Sheets of this kind make up the 70 mm stator stack of a three-phase servo motor.

- Rotor: twelve magnet poles, 84.6 mm across over its band, with 0.7 mm of air round it. The magnets put about 0.9 T into the bore. At 3,000 rpm the flux alternates at 300 Hz.
- Winding: 18 coils, one round each tooth, laid by a needle less than 2 mm thick that enters from the bore. Film 0.25 mm thick lines each slot.
- Housing: aluminium, seat 126 ± 0.02 mm. The stack must stay tight in it with both at 120 °C.
- Insulating end pieces locate by six 2 mm pegs at 59.4 mm radius, every 60° from the middle of a tooth.
- The sheets must be joined into one stack without adding to its diameter.
- 10,000 stacks a year. There is no fan, so losses count.

Loss at 300 Hz decides the sheet. Eddy loss goes with thickness squared, so 0.35 mm M270-35A has half that of 0.5 mm sheet. It takes 200 sheets for 70 mm, or two million a year, which calls for a progressive die.

The bore is 86 mm. Each tooth gathers 15 mm of it, so a parallel tooth of 8 mm runs at 0.9 × 15 / 8 = 1.7 T. Behind the slots, 5.6 mm of iron closes the path, narrowing to 5.3 mm at the corners of their flat floors. The slot mouth is 3 mm, room for the lined edges and the needle.

The outside is 126.2 mm, with limits of −0.02 and +0.09 mm to allow for die wear. The loosest fit is 0.16 mm tight, and 0.144 mm of that goes at 120 °C.

Six notches take weld seams below the outside diameter. They and the six 2.3 mm peg holes sit behind teeth, where no slot thins the iron.

The model, in CadQuery:

```python
"""Stator lamination."""

import math
import cadquery as cq


def on_circle(d, *angles):
    return [(d / 2 * math.cos(math.radians(a)), d / 2 * math.sin(math.radians(a))) for a in angles]


STATOR_SHEET = 0.35
STATOR_D = 126
STATOR_BORE = 86
SHRINK_FIT = 0.2  # the housing goes on at 200 C, and at its loosest still grips at 120 C
SLOTS, TOOTH_W, SLOT_TOP, SLOT_FLOOR, SLOT_MOUTH, SLOT_CORNER, PUNCH_R = 18, 8, 45, 57.5, 3, 0.5, 0.3
SLOT_ANGLE = 360 / SLOTS
NOTCH_D, WELDS = 3, [(3 * k + 1) * SLOT_ANGLE for k in range(SLOTS // 3)]
PEGS = 6
PEG_R = 59.4
PEG_HOLE = 2.3
PEG_ANGLE = 0


def slope(degrees):
    return math.tan(math.radians(degrees))


def slot_half_width(u):
    """Between parallel teeth, at u from the axis along the slot's middle."""
    return u * slope(SLOT_ANGLE / 2) - TOOTH_W / 2 / math.cos(math.radians(SLOT_ANGLE / 2))


SLOT_SIDE = [(STATOR_BORE / 2 - 1, SLOT_MOUTH / 2), (SLOT_TOP, SLOT_MOUTH / 2), (SLOT_TOP, slot_half_width(SLOT_TOP)),
             (SLOT_FLOOR, slot_half_width(SLOT_FLOOR))]
SLOT = [(u, -v) for u, v in SLOT_SIDE] + SLOT_SIDE[::-1]

slot = (
    cq.Workplane("XY")
    .polyline(SLOT).close()
    .extrude(STATOR_SHEET)
    .edges("|Z").filter(lambda e: abs(e.Center().x - SLOT_TOP) < 0.01).fillet(PUNCH_R)
    .faces(">X").edges("|Z").fillet(SLOT_CORNER)
)

sheet = (
    cq.Workplane("XY")
    .circle((STATOR_D + SHRINK_FIT) / 2)
    .circle(STATOR_BORE / 2)
    .extrude(STATOR_SHEET)
)
for k in range(SLOTS):
    sheet = sheet.cut(slot.rotate((0, 0, 0), (0, 0, 1), (k + 0.5) * SLOT_ANGLE))

# for the weld seams
notches = cq.Workplane("XY").pushPoints(on_circle(STATOR_D, *WELDS)).circle(NOTCH_D / 2).extrude(STATOR_SHEET)
# for the stacking pins, then the pegs of the insulating end pieces
peg_holes = cq.Workplane("XY").polarArray(PEG_R, PEG_ANGLE, 360, PEGS).circle(PEG_HOLE / 2).extrude(STATOR_SHEET)

result = sheet.cut(notches).cut(peg_holes)
```
